Each side of a robot's wrist carries moving parts, a belt drive on one and rolling cables on the other, and one design of cover must protect both from knocks, chips and coolant (IP65). It closes a flat oval face, 402 mm long and 124 mm wide with round ends, on a rubber gasket 0.8 mm thick when squeezed; ten M4 threads lie 8 mm inside the edge, one at each end and the others on the straight sides, 46 and 139 mm to each side of the middle. The parts beneath reach up to 35 mm out of the face and stay within 46.5 mm of its long centre line, and 800 covers are needed a year.

Knocks from machine doors and pallets speak for metal, and a deep oval shell is a simple casting. At 800 a year a sand pattern is enough, so the cover is cast in A356, faced on its rim, drilled and painted.

It is 41 mm high with a 4 mm wall. With the gasket, this leaves 37.8 mm inside, about 3 mm over the tallest part. The sides have 3° of draft for the pattern, and the outer edge is rounded to 13 mm so that it glances off what it hits.

The ten screws sit in bosses, at most 93 mm apart, which keeps the gasket pressed between them. Their heads go down deep counterbores to a floor only 3 mm above the rim. Short screws then clamp the rim directly, and no force goes through the shell. Coolant can stand in the counterbores, and some of the threads run through into the wrist, so the screws go in with sealing thread lock. The cover is symmetrical, so one pattern serves both sides.

The part in CadQuery (millimetres):

```python
"""Wrist cover."""

import math
import cadquery as cq

CLEAR = {3: 3.4, 4: 4.5, 5: 5.5, 6: 6.6, 8: 9, 10: 11, 12: 13.5}


def ring(pcd, count, start=0.0):
    """Spots evenly spaced on a circle."""
    return [polar(pcd / 2, start + 360 * k / count) for k in range(count)]


def polar(r, angle):
    return r * math.cos(math.radians(angle)), r * math.sin(math.radians(angle))


def grid(w, h, x=0.0, y=0.0):
    """The four corners of a rectangle about (x, y)."""
    return [(x + i * w / 2, y + j * h / 2) for i, j in ((1, 1), (-1, 1), (-1, -1), (1, -1))]


FORK_R = 62
FORK_REAR_X = -330
FORK_FRONT_X = 72
FORK_L = FORK_FRONT_X - FORK_REAR_X
COVER_H, COVER_WALL, COVER_EDGE_R, COVER_DRAFT, COVER_FLOOR = 41, 4, 13, 3, 3
COVER_SCREW_R = FORK_R - 8
COVER_SPOTS = [*grid(FORK_L - 2 * FORK_R, 2 * COVER_SCREW_R), *grid((FORK_L - 2 * FORK_R) / 3, 2 * COVER_SCREW_R),
               *ring(FORK_L - 2 * (FORK_R - COVER_SCREW_R), 2)]
COVER_BOSS = 6.4


def drafted(grow, z, height, edge):
    """The outline raised from a plane with draft, its top edge rounded."""
    return (
        cq.Workplane("XY", origin=(0, 0, z))
        .slot2D(FORK_L + 2 * grow, 2 * (FORK_R + grow))
        .extrude(height, taper=COVER_DRAFT)
        .faces(">Z").edges().fillet(edge)
    )


cover_skin = drafted(0, 0, COVER_H, COVER_EDGE_R)

# screw bosses
boss = cq.Solid.makeCone(COVER_BOSS, COVER_BOSS + 0.8, COVER_H + 2)
bosses = (
    cq.Workplane("XY", origin=(0, 0, -2))
    .pushPoints(COVER_SPOTS)
    .eachpoint(lambda loc: boss.moved(loc), useLocalCoordinates=True)
)
cover_core = drafted(-COVER_WALL, -2, COVER_H + 2 - COVER_WALL, COVER_EDGE_R - COVER_WALL).cut(bosses)

# counterbores and screw holes
result = (
    cover_skin.cut(cover_core)
    .copyWorkplane(cq.Workplane("XY", origin=(0, 0, COVER_H)))
    .pushPoints(COVER_SPOTS)
    .cboreHole(CLEAR[4], 7.5, COVER_H - COVER_FLOOR)
)
```
